The removable deck of a low warehouse carrier needs a seat along each end of the body and round its corners.

Take the vehicle's middle as datum, with heights from the floor. The steel shell's inside faces lie 398 mm from the middle at the ends and 268 mm at the sides, with corners of 58 mm inside radius. The deck's underside is at 206 mm. Sensors on the end wall reach up to 196 mm. The frame's rails end 360 mm from the middle, between 206 and 210 mm to either side. Beyond the rear corners, from 340 mm inward, other seats take over along the sides. At the front these start only 194 mm from the middle, and from there to the corners the deck lies on the rails alone.

M4 screws come down through the deck at 388 mm from the middle, 103 mm to either side, and at 375.4 mm, 245.4 mm to either side. Somebody may lean on the edge with 50 kg. Two per vehicle make 600 a year.

The seat has to follow the wall round two corners and stay level, so I cut it in one piece from 4 mm S235 sheet. Separate strips would need lining up at every joint. A laser cuts the curve without tooling.

The band is 19.8 mm wide and has 0.2 mm of play to the wall for welding. Its inner edge stays clear of the rails' ends, and its underside at 202 mm clears the sensors by 6 mm.

Four millimetres gives the M4 screws one diameter of thread. If 490 N bears on 200 mm of the band, 10 mm from the wall, the bending stress is 4,900 / 533 = 9 MPa.

The four holes are tapped through the deck's drilling jig once the ledge is welded in, so welding distortion can't spoil the match with the deck.

The part in CadQuery (millimetres):

```python
"""End ledge. The deck's seat along one end and round its corners

x = y = 0 is the vehicle's middle, and z = 0 is the ledge's underside, 202 mm over the floor.
"""

import math
import cadquery as cq

LENGTH = 880
WIDTH = 560
BUMPER_OUT, STOP_OUT = 40, 10
END_X, SIDE_Y = LENGTH / 2 - BUMPER_OUT, WIDTH / 2 - STOP_OUT
SIDES = (-1, 1)
WELD_GAP = 0.2
SKIN_T = 2
CORNER_R = 60
CORNER_X, CORNER_Y = END_X - CORNER_R, SIDE_Y - CORNER_R
LEDGE_W = 20
LEDGE_T = 4
CORNER_SCREW = 50 * math.cos(math.radians(45))
END_SCREWS = [(x, s * y) for x, y in ((388, 103), (CORNER_X + CORNER_SCREW, CORNER_Y + CORNER_SCREW)) for s in SIDES]


def plan(inset):
    """The body's outline at this end seen from above, so far inside the skin's outer face."""
    x, y = END_X - inset, SIDE_Y - inset
    mid = (CORNER_R - inset) * math.cos(math.radians(45))
    return (
        cq.Workplane("XY")
        .moveTo(CORNER_X, -y)
        .threePointArc((CORNER_X + mid, -CORNER_Y - mid), (x, -CORNER_Y))
        .lineTo(x, CORNER_Y)
        .threePointArc((CORNER_X + mid, CORNER_Y + mid), (CORNER_X, y))
        .close()
    )


screws = cq.Workplane("XY").pushPoints(END_SCREWS).circle(4 / 2).extrude(LEDGE_T)

ledge = (
    plan(SKIN_T + WELD_GAP).extrude(LEDGE_T)
    .cut(plan(SKIN_T + LEDGE_W).extrude(LEDGE_T))
    .cut(screws)
)

result = ledge
```
